This part carries the tool joint of a welding robot and tilts 120° either way about a fixed hub, 148 mm across, on a 106 mm neck that comes in from −x. From the crossing of the tilt axis (y) and tool axis (x), the hub spans y −62 to 56; the tilt reducer has a 210 mm body and sixteen M8 screws on 234 mm, seated at y −122, under a 286 mm cover at y −151; an 80 × 100 × 10 bearing stands at y 69; two gears, 154 and 94 mm across and 120 mm apart, run in grease at y 91 to 107, under a cover at y 111 with six M5 screws; the second gear's cartridge has a 52 mm spigot and seats at y 56; and the tool reducer, with a 150 mm body and M8 screws on 175 mm, seats at x 175. It bears 165 kg with 909 N m at the tilt axis, amid weld spatter, and 1,500 are needed a year.

The load hangs out at x while its supports sit on both sides of the hub, so a disc and a cheek are joined in front by one broad bridge. A356, sand cast in cores and tempered, gives the closed gear rooms in one light piece; three sides are then milled.

- The gap is 128 mm wide, and the room round the hub is 154 mm across, 3 mm clear all round.
- The bridge's inner face is a wedge with sides at 58° to the tool axis, hollowed in the middle by the hub's room. At full tilt it clears the neck by almost 5 mm.
- The gear rooms are 160 and 99 mm across. The cheek round them measures 188 and 110, which leaves walls of 14 and 5.5 mm.
- Two 12 mm ribs tie the disc to the bridge.
- Four of the tilt reducer's screw holes are drilled through, and hold the casting on the mill's table.
- The tool reducer's fifteen screw holes are drilled 21 mm deep with 18.5 mm of thread, which takes the 18 mm of screw. At 23 mm, the point of the one at z −87.5 would just break into the grease drain at x 146; at 21 mm, a wall of 2 mm is left.

CAD program (build123d, mm):

```python
"""Wrist fork."""

import functools
import math
from typing import NamedTuple
from build123d import *

X, Y, Z = Vector(1, 0, 0), Vector(0, 1, 0), Vector(0, 0, 1)
CENTRE = ((0, 0),)
PITCH = {3: 0.5, 4: 0.7, 5: 0.8, 6: 1, 8: 1.25, 10: 1.5, 12: 1.75, 16: 2, 36: 2}  # ISO 261; M36 is fine
CLEARANCE = {3: 3.4, 4: 4.5, 5: 5.5, 6: 6.6, 8: 9, 10: 11, 12: 13.5, 16: 17.5}  # ISO 273
HEAD = {3: 5.5, 4: 7, 5: 8.5, 6: 10, 8: 13, 10: 16, 12: 18, 16: 24}  # ISO 4762
SEAT_PLAY = 0.02  # the seats of reducers and motors are H7
PRESS = 0.012
SQUEEZED = 0.8  # what is left of a seal's thickness
GASKET = 1
STOCK = 4  # on the machined faces of castings


class Holes(NamedTuple):
    """Drilled from the face against its z. kind: "clear", "tap" or "ream"."""

    face: Location
    spots: tuple
    d: float
    depth: float
    kind: str = "clear"
    through: bool = True


class Seat(NamedTuple):
    """A milled round, standing on its floor. Within the diameter inner there is no metal to cut."""

    face: Location
    d: float
    inner: float
    high: float
    lead: float = 0
    spots: tuple = CENTRE


class Pocket(NamedTuple):
    """A milled outline, standing on its floor."""

    face: Location
    corners: tuple
    high: float
    spots: tuple = CENTRE


class Bolts(NamedTuple):
    """Screws whose heads bear on the face, with the holes that they need."""

    face: Location
    spots: tuple
    m: int
    grip: float
    length: float

    @property
    def clear(self):
        return Holes(self.face, self.spots, CLEARANCE[self.m], self.grip)

    @property
    def tapped(self):
        return Holes(self.face * Pos(0, 0, -self.grip), self.spots, self.m, self.length - self.grip + 2 * PITCH[self.m], "tap", False)

    def tapped_through(self, wall):
        return self.tapped._replace(depth=wall, through=True)

    def sunk(self, depth):
        return Seat(self.face, HEAD[self.m] + 2, 0, depth, spots=self.spots)

    @property
    def places(self):
        return [self.face * Pos(*spot) for spot in self.spots]


class Teeth(NamedTuple):
    """Involute teeth or splines, 20 degrees, from start to end along z, with a tooth on +x."""

    module: float
    count: int
    start: float = 0
    end: float = 0

    @property
    def tip(self):
        return self.module * (self.count + 2)

    def over(self, start, end):
        return self._replace(start=start, end=end)


class Bearing(NamedTuple):
    bore: float
    outside: float
    width: float


class Reducer(NamedTuple):
    """The carrier's face is z = 0, and the unit stands on it."""

    carrier: float
    body: float
    flange: float
    case_from: float
    flange_from: float
    flange_to: float
    length: float
    bore: list
    o_ring: float


def axis(frame, origin, z, x=None):
    """A place in the frame, with its z along the given way."""
    return frame * Location(Plane(origin, x_dir=x or (Y if abs(z.X) > 0.9 else X), z_dir=z))


def polar(radius, angle):
    return radius * math.cos(math.radians(angle)), radius * math.sin(math.radians(angle))


def at_angles(d, angles):
    return tuple(polar(d / 2, angle) for angle in angles)


def ring(count, d, start=0):
    return at_angles(d, [start + 360 * k / count for k in range(count)])


def grid(xs, ys):
    return tuple((x, y) for x in xs for y in ys)


def oblong(x0, x1, y0, y1, r=0):
    return (x0, y0, r), (x1, y0, r), (x1, y1, r), (x0, y1, r)


def steps(start, *lands):
    """A stepped profile from z = start; each land is (diameter, the z where it ends)."""
    points = []
    for d, end in lands:
        points += [(d, start), (d, end)]
        start = end
    return points


def within(place, *features):
    """The features as seen from the piece that stands at this place."""
    seen = []
    for feature in features:
        plane = Plane(place.inverse() * feature.face)
        origin, x, z = (tuple(round(v, 9) + 0.0 for v in vector) for vector in (plane.origin, plane.x_dir, plane.z_dir))
        seen.append(feature._replace(face=Location(Plane(origin, x_dir=x, z_dir=z))))
    return seen


def case_bolts(place, reducer, spots, m, length, from_carrier_side=True):
    face = Pos(0, 0, reducer.flange_from) * Rot(180, 0, 0) if from_carrier_side else Pos(0, 0, reducer.flange_to)
    return Bolts(place * face, spots, m, reducer.flange_to - reducer.flange_from, length)


SHOULDER_OUT, SHOULDER_UP = 285, 650
LOWER_ARM = 1150
ELBOW_OFFSET = 250
FOREARM = 1225
LEAN, RISE = 30, 20
FLOOR = Location()
SHOULDER = Pos(SHOULDER_OUT, 0, SHOULDER_UP)
ARM = SHOULDER * Rot(0, -LEAN, 0)
ELBOW = ARM * Pos(0, 0, LOWER_ARM) * Rot(0, LEAN - RISE, 0)
FORE = ELBOW * Pos(0, 0, ELBOW_OFFSET)
WRIST = FORE * Pos(FOREARM, 0, 0)
HAND = WRIST * Rot(0, RISE, 0)
TWIST_LINE = axis(HAND, (0, 0, 0), X)  # z runs out through the flange
BEND_REDUCER = Reducer(140, 210, 256, 8, 60, 78, 88, steps(0, (56.1, 9.95), (66.1, 22.05), (56.1, 88)), 50)
TWIST_REDUCER = Reducer(125, 150, 196, 5, 15, 32, 44, steps(0, (36.1, 24.95), (44.1, 35.05), (36.1, 44)), 38)
BEARING_6816 = Bearing(80, 100, 10)
CHEEK_SEAL = Bearing(80, 100, 7)
SMALL_WASHER = Bearing(6.4, 25, 3)
SWING_DRAIN = Rot(0, 0, -100)
SWING_DRAIN_AT = SWING_DRAIN * axis(FLOOR, (240.5, 0, 124), X)
BOWL_FLOOR = -125
ELBOW_MOTOR_FACE = -153
GEAR_CASE_BACK = 170
GEAR_CASE_FLOOR = 196
ROLL_BEARING = 298
BEND_FACE = -62
TWIST_FACE = 207
BEND_AT, TWIST_AT = axis(HAND, (0, BEND_FACE, 0), -Y), axis(HAND, (TWIST_FACE, 0, 0), -X)
BEND_CASE_BOLTS = case_bolts(BEND_AT, BEND_REDUCER, ring(16, 234, 11.25), 8, 35, False)
TWIST_CASE_BOLTS = case_bolts(TWIST_AT, TWIST_REDUCER, ring(16, 175)[1:], 8, 35)
WRIST_HUB_D = 148
WRIST_HUB_FAR = 56
FORK_GAP, DISC_D, DISC_FACE, CHEEK_FLOOR, CHEEK_FACE, TWIST_FLOOR, TWIST_HOUSING = (-69, 59), 286, -151, 87, 111, 162, 175
FORK_BRIDGE = [(40, -140, 100, 118, 60), (75, -136, 100, 112, 66), (110, -120, 98, 102, 78), (145, -98, 95, 95, 88)]
FORK_RIBS, FORK_RIB = (-36, 36), [(84, -100), (84, -149, 8), (142, -106, 3), (142, -90)]
GASKET_GAP = SQUEEZED * GASKET
DISC_AT, CHEEK_AT = axis(HAND, (0, DISC_FACE, 0), -Y), axis(HAND, (0, CHEEK_FACE, 0), Y)
BEND_COVER_AT, CHEEK_COVER_AT = (face * Pos(0, 0, GASKET_GAP) for face in (DISC_AT, CHEEK_AT))
BEND_COVER_BOLTS = Bolts(BEND_COVER_AT * Pos(0, 0, 8), ring(6, 272, 30), 5, 8 + GASKET_GAP, 20)
BEND_GASKET = Bearing(260, DISC_D, GASKET)
TRANSFER_WHEEL_TEETH, TRANSFER_PINION_TEETH = Teeth(2, 75, 91, 107), Teeth(2, 45, 91, 107)
TRANSFER_CENTRES = TRANSFER_WHEEL_TEETH.count + TRANSFER_PINION_TEETH.count
CARTRIDGE_AT = [axis(WRIST, (0, 0, 0), Y), axis(HAND, (TRANSFER_CENTRES, 0, 0), Y)]
CARTRIDGE_NOSE = 52
CARTRIDGE_BOLTS = [Bolts(place * Pos(0, 0, 80), ring(6, 66, 30), 6, 24, 35) for place in CARTRIDGE_AT]
CHEEK_ROOM, CHEEK_OUTSIDE = (160, 99), (188, 110)  # diameters round the wheel and the pinion
CHEEK_SHEET, CHEEK_BEARING = 15.88, 69
CHEEK_BOLTS = Bolts(CHEEK_COVER_AT * Pos(0, 0, CHEEK_SHEET), (*at_angles(174, (80, 145, 215, 280)), (140, 56), (140, -56)), 5, CHEEK_SHEET + GASKET_GAP, 25)
ELECTRODE_OUT = 845
GUN_AXIS = HAND * Pos(ELECTRODE_OUT, 0, 0)
ACTUATOR_TOP = 298
ACTUATOR_OUTLINE = oblong(-55, 55, -58, 58, 3)
DRAIN_HOLES = [
    Holes(axis(ARM, (60, BOWL_FLOOR, -60), -Y), CENTRE, 8, 45, "tap"),
    Holes(axis(FORE, (895, -115, 0), -Y), CENTRE, 8, 24, "tap"),
    Holes(axis(FORE, (GEAR_CASE_BACK - STOCK, 0, 0), -X), grid([-55], [-100, 100]), 8, GEAR_CASE_FLOOR - GEAR_CASE_BACK + STOCK, "tap"),
    Holes(axis(ELBOW, (0, ELBOW_MOTOR_FACE + STOCK, 0), Y), ((-118, 0), (0, -118)), 8, 36, "tap"),
    Holes(Pos(70, -150, 348), CENTRE, 8, 18, "tap"),
    Holes(axis(WRIST, (0, 0, -WRIST_HUB_D / 2), -Z), CENTRE, 8, 31, "tap"),
    Holes(axis(HAND, (146, 0, -100), -Z), CENTRE, 8, 70, "tap"),
    Holes(CHEEK_BOLTS.face, ((-50, -30),), 8, CHEEK_SHEET, "tap"),
    Holes(SWING_DRAIN_AT, CENTRE, 8, 12, "tap", False),
    Holes(axis(GUN_AXIS, (0, ACTUATOR_OUTLINE[2][1], 108), Y), CENTRE, 8, 17, "tap"),
]
RETAINER_BOLTS = [
    Bolts(face * Pos(0, 0, SMALL_WASHER.width), spots, 6, SMALL_WASHER.width, 12)
    for face, spots in (
        (axis(FORE, (ROLL_BEARING, 0, 0), -X), ring(3, 104)),
        (axis(HAND, (0, CHEEK_BEARING + BEARING_6816.width, 0), Y), ring(2, 114, 90)),
        (axis(GUN_AXIS, (0, 0, ACTUATOR_TOP), -Z), ring(2, 54, 90)),
    )
]
ALONG_X, ALONG_Y, SIDE_VIEW = axis(FLOOR, (0, 0, 0), X), axis(FLOOR, (0, 0, 0), Y), axis(FLOOR, (0, 0, 0), -Y)


def outline(corners, place=FLOOR):
    """A sketch through corners (x, y) or (x, y, radius)."""
    points = [Vector(corner[0], corner[1]) for corner in corners]
    bends = []
    for k, (corner, point) in enumerate(zip(corners, points)):
        back, on = (points[k - 1] - point).normalized(), (points[(k + 1) % len(points)] - point).normalized()
        half, radius = math.radians(back.get_angle(on)) / 2, sum(corner[2:])
        if radius:
            leg, crown = radius / math.tan(half), radius / math.sin(half) - radius
            bends.append((point + back * leg, point + (back + on).normalized() * crown, point + on * leg))
        else:
            bends.append((point,))
    with BuildSketch(Plane(place)) as sketch:
        with BuildLine():
            for bend, following in zip(bends, bends[1:] + bends[:1]):
                if len(bend) > 1:
                    ThreePointArc(*bend)
                Line(bend[-1], following[0])
        make_face()
    return sketch.sketch


def prism(corners, low, high, place=FLOOR, mode=Mode.ADD):
    extrude(outline(corners, place * Pos(0, 0, low)), high - low, dir=Plane(place).z_dir, mode=mode)


def rounds(d, low, high, place=FLOOR, spots=CENTRE, mode=Mode.ADD):
    with Locations([place * Pos(*spot, (low + high) / 2) for spot in spots]):
        Cylinder(d / 2, high - low, mode=mode)


def revolved(profile, place=FLOOR, mode=Mode.ADD):
    """A body of revolution about z, through (diameter, z) or (diameter, z, radius)."""
    section = outline([(point[0] / 2, *point[1:]) for point in profile], place * SIDE_VIEW)
    revolve(section, Axis(place.position, Plane(place).z_dir), mode=mode)


def two_circles(first, second, centres, place=FLOOR):
    """A sketch round a circle at the origin and a smaller one on +x."""
    angle = math.degrees(math.acos((first - second) / 2 / centres))
    (ax, ay), (bx, by) = polar(first / 2, angle), polar(second / 2, angle)
    with BuildSketch(Plane(place)) as sketch:
        with BuildLine():
            ThreePointArc((ax, ay), (-first / 2, 0), (ax, -ay))
            Line((ax, -ay), (centres + bx, -by))
            ThreePointArc((centres + bx, -by), (centres + second / 2, 0), (centres + bx, by))
            Line((centres + bx, by), (ax, ay))
        make_face()
    return sketch.sketch


def cutter(cut):
    """What one seat, pocket or hole takes away."""
    with BuildPart(mode=Mode.PRIVATE) as tool:
        if isinstance(cut, Pocket):
            prism(cut.corners, 0, cut.high)
        elif isinstance(cut, Seat):
            mouth = [(cut.d, cut.high - cut.lead), (cut.d + 2 * cut.lead, cut.high)] if cut.lead else [(cut.d, cut.high)]
            revolved([(cut.inner, 0), (cut.d, 0), *mouth, (cut.inner, cut.high)])
        elif cut.kind == "tap" and not cut.through:
            core, floor = round(cut.d - PITCH[cut.d] + 0.01, 1), -cut.depth - 2 * PITCH[cut.d]
            revolved([(0, floor - 0.3 * core), (core, floor), (core, -cut.depth), (cut.d, -cut.depth), (cut.d, 0), (0, 0)])
        else:
            floor = -cut.depth - cut.through
            revolved([(0, floor - 0.3 * cut.d * (not cut.through)), (cut.d, floor), (cut.d, 0), (0, 0)])
    return tool.part


def machine(cuts):
    """Takes the seats, pockets and holes out of the piece that is being built."""
    tools = []
    for cut in cuts:
        tool = cutter(cut)
        tools += [cut.face * Pos(*spot) * tool for spot in cut.spots]
    if tools:
        add(tools, mode=Mode.SUBTRACT)


@functools.cache
def wrist_fork_casting():
    swept = [polar(300, -58), (0, 0), polar(300, 58)]
    with BuildPart() as fork:
        loft([outline(oblong(near, far, -half, half, r), Pos(x, 0, 0) * ALONG_X) for x, near, far, half, r in FORK_BRIDGE])
        revolved([(0, 138), (200, 138, 5), (200, 152, 3), (192, 156, 3), (196, TWIST_HOUSING + STOCK), (0, TWIST_HOUSING + STOCK)], ALONG_X)
        revolved([(0, DISC_FACE - STOCK), (DISC_D, DISC_FACE - STOCK), (DISC_D, -105, 20), (250, FORK_GAP[0], 8), (0, FORK_GAP[0])], ALONG_Y)
        extrude(two_circles(*CHEEK_OUTSIDE, TRANSFER_CENTRES, Pos(0, FORK_GAP[1], 0) * ALONG_Y), CHEEK_FACE + STOCK - FORK_GAP[1], dir=Y)
        rounds(18, FORK_GAP[1], CHEEK_FACE + STOCK, ALONG_Y, CHEEK_BOLTS.spots[-2:])
        for angle in FORK_RIBS:
            prism(FORK_RIB, -6, 6, Rot(angle, 0, 0))
        # the room for the fixed hub and its neck, about which the fork tilts
        prism([(x + 66, z) for x, z in swept] + [(-200, 255), (-200, -255)], *FORK_GAP, ALONG_Y, Mode.SUBTRACT)
        rounds(WRIST_HUB_D + 6, *FORK_GAP, ALONG_Y, mode=Mode.SUBTRACT)
        revolved([(0, -170), *steps(-170, (252, -126), (BEND_REDUCER.body - 2 * STOCK, FORK_GAP[0] + 2), (92, 130)), (0, 130)], ALONG_Y, Mode.SUBTRACT)
        extrude(two_circles(*CHEEK_ROOM, TRANSFER_CENTRES, Pos(0, CHEEK_FLOOR, 0) * ALONG_Y), 50, dir=Y, mode=Mode.SUBTRACT)
        revolved([(0, 93), (58, 93, 5), (62, TWIST_FLOOR + STOCK), (TWIST_REDUCER.body - 2 * STOCK, TWIST_FLOOR + STOCK), (TWIST_REDUCER.body - 2 * STOCK, 190), (0, 190)], ALONG_X, Mode.SUBTRACT)
        rounds(44, 0, 100, ALONG_Y, [(TRANSFER_CENTRES, 0)], Mode.SUBTRACT)
    return fork.part


def facing(face, d, inner=0, spots=CENTRE):
    return Seat(face, d, inner, STOCK, spots=spots)


(FORK_FIXTURE,) = within(HAND, Holes(BEND_CASE_BOLTS.tapped.face, [BEND_CASE_BOLTS.spots[k] for k in (3, 7, 8, 12)], 6.8, FORK_GAP[0] - BEND_FACE + BEND_REDUCER.flange_from))
WRIST_FORK_CUTS = [FORK_FIXTURE] + within(
    HAND,
    facing(DISC_AT, DISC_D + 4, 248),
    Seat(BEND_AT * Pos(0, 0, 64), BEND_GASKET.bore, 248, 25, 1),
    facing(BEND_AT * Pos(0, 0, BEND_REDUCER.flange_from), 260, 198),
    Seat(BEND_AT * Pos(0, 0, 6.5), BEND_REDUCER.body + SEAT_PLAY, 198, 53.5, 2),
    facing(CHEEK_AT, CHEEK_OUTSIDE[0] + 100, 150),
    facing(CHEEK_AT * Pos(TRANSFER_CENTRES, 0, 0), CHEEK_OUTSIDE[1] + 34, 90),
    Seat(axis(HAND, (0, CHEEK_BEARING - CHEEK_SEAL.width, 0), Y), BEARING_6816.outside - PRESS, 88, 25, 0.5),
    Seat(RETAINER_BOLTS[1].tapped.face, SMALL_WASHER.outside + 2, 0, 8, spots=RETAINER_BOLTS[1].spots),
    Seat(CARTRIDGE_AT[1] * Pos(0, 0, WRIST_HUB_FAR), BEARING_6816.bore + 1, 40, 31, 0.5),
    Seat(CARTRIDGE_AT[1] * Pos(0, 0, 12), CARTRIDGE_NOSE, 40, 44, 0.5),
    facing(TWIST_LINE * Pos(0, 0, TWIST_HOUSING), 204, 138),
    Seat(TWIST_LINE * Pos(0, 0, TWIST_FLOOR), TWIST_REDUCER.body + SEAT_PLAY, 56, TWIST_HOUSING - TWIST_FLOOR, 1.5),
    *[bolts.tapped for bolts in (BEND_CASE_BOLTS, BEND_COVER_BOLTS, CHEEK_BOLTS, CARTRIDGE_BOLTS[1], RETAINER_BOLTS[1])],
    TWIST_CASE_BOLTS.tapped._replace(depth=18.5),  # drilled 21 deep, so that the lowest one stays clear of the grease drain
    DRAIN_HOLES[6],
)

with BuildPart() as fork:
    add(wrist_fork_casting())
    machine(WRIST_FORK_CUTS)

result = fork.part
```
